Each side of the aircraft stands on one of these: front leg, skid and rear leg, 800 a year. All fittings are made for 30 mm tube.

It lies in a plane that leans out by 15.4 degrees. In that plane, measure from a point on the frame's underside: x aft, y up.

- The front leg's axis starts at x = -242 and runs forward 0.22 mm per mm of drop. The rear one starts at x = 173 and runs aft 0.435.
- Sockets hold both legs from 40 to 128 mm down their length, with an M6 cross bolt at 112.
- A boom bracket has its M6 cross bolt 507 mm down the rear leg.
- A crossbar braces the front leg 208 mm down. Another braces the rear leg 549 mm down, through the boom bracket.
- The skid's axis passes y = -711 at x = 0 and rises aft by 0.033.

A 2 g landing puts 1.43 kN upward on each foot. It meets mud, stones and pesticide.

One continuous tube avoids joints at the feet, where mud and knocks are worst. It is 6061, bent on a mandrel in the softer T4 temper and then aged to T6, because tempered tube may crack in tight bends.

The wall is 2.5 mm, so the section modulus is 1,370 mm³. Below the crossbar the front leg drops another 521 mm in its leaning plane, which carries the foot 521 x sin 15.4° = 138 mm outward. The landing load then bends the leg sideways with 1.43 kN x 138 mm = 197 N m, or 144 MPa against a yield of 240. Fore and aft, the skid ties the two feet together. A drop test should confirm the whole hoop.

All bends have the same 60 mm radius, twice the tube's diameter, so one bending tool makes them. Between x = -185 and 212 the skid rises in a hump 66 mm high.

Three 6.6 mm cross holes, drilled in a jig after bending, take the M6 bolts.

The model, in FreeCAD:

```python
"""Landing hoop."""

import FreeCAD as App
import Part
from FreeCAD import Vector
from math import atan, cos, degrees, radians, sin, tan

Z = Vector(0, 0, 1)
BOTH = (1, -1)
FRONT, REAR = -1, 1
CLEAR = {3: 3.4, 4: 4.5, 5: 5.5, 6: 6.6, 8: 9, 10: 10.5}

ARM_PLANE, NOSE_UP = 753, 1.8
WEB_X = 146
BEAM_FOOT = -58
SPLAY = 0.275                             # the legs lean out by this much for each millimetre of drop
LEG_D, LEG_WALL, LEG_BEND, LEG_PLANE = 30, 2.5, 60, 151
LEG_TOP_Y, LEG_RAKE = {FRONT: -242, REAR: 173}, {FRONT: 0.22, REAR: 0.435}      # in the hoop's plane
LEG_END = 40
LEG_BOLT = 112
SKID_HUMP, HUMP_H = (-185, -80, 112, 212), 66
CROSSBAR_Z = {FRONT: -249, REAR: -538}
BRACKET_BOLT = 42
LEG_TILT = degrees(atan(SPLAY))
LEG_SEAT_Z = (BEAM_FOOT + SPLAY * (LEG_PLANE - WEB_X)) / (1 + SPLAY ** 2)


def leg_way(end):
    return Vector(0, -LEG_RAKE[end], -1).normalize()


def hoop_corners():
    """In the hoop's plane: x along the aircraft, y up from the beam's foot."""
    skid = lambda y: ((LEG_D / 2 - ARM_PLANE) / cos(radians(NOSE_UP)) + y * tan(radians(NOSE_UP)) - LEG_SEAT_Z) / cos(radians(LEG_TILT))
    ends = {}
    for end in BOTH:
        top, way = Vector(LEG_TOP_Y[end], 0, 0), Vector(end * LEG_RAKE[end], -1, 0).normalize()
        drop = skid(top.x) / (way.y - way.x * (skid(1) - skid(0)))
        ends[end] = [top + way * LEG_END, top + way * drop]
    return [*ends[FRONT], *(Vector(y, skid(y) + lift * HUMP_H, 0) for y, lift in zip(SKID_HUMP, (0, 1, 1, 0))), *ends[REAR][::-1]]


def leg_length(end, z):
    """How far down the leg that height lies."""
    return (z - LEG_SEAT_Z) / cos(radians(LEG_TILT)) / leg_way(end).z


def hoop_holes():
    points = hoop_corners()
    along = lambda a, b, s: points[a] + (points[b] - points[a]).normalize() * (s - LEG_END)
    spots = [along(0, 1, LEG_BOLT), along(-1, -2, LEG_BOLT), along(-1, -2, leg_length(REAR, CROSSBAR_Z[REAR]) - BRACKET_BOLT)]
    return [Part.makeCylinder(CLEAR[6] / 2, LEG_D + 4, p + Z * (LEG_D / 2 + 2), -Z) for p in spots]


def bent_path(points, radius):
    """A wire through the points, with its corners rounded."""
    edges = []
    start = points[0]
    for before, corner, after in zip(points, points[1:], points[2:]):
        back, ahead = (before - corner).normalize(), (after - corner).normalize()
        half = back.getAngle(ahead) / 2
        first = corner + back * (radius / tan(half))
        last = corner + ahead * (radius / tan(half))
        middle = corner + (back + ahead).normalize() * (radius / sin(half) - radius)
        edges.append(Part.LineSegment(start, first).toShape())
        edges.append(Part.Arc(first, middle, last).toShape())
        start = last
    edges.append(Part.LineSegment(start, points[-1]).toShape())
    return Part.Wire(edges)


corners = hoop_corners()
path = bent_path(corners, LEG_BEND)


def rod(radius):
    """A solid round bar along the path."""
    circle = Part.Circle(corners[0], corners[1] - corners[0], radius).toShape()
    return path.makePipeShell([Part.Wire([circle])], True, False)


hoop = rod(LEG_D / 2).cut(rod(LEG_D / 2 - LEG_WALL))
for hole in hoop_holes():
    hoop = hoop.cut(hole)

result = hoop
Part.show(result)
```
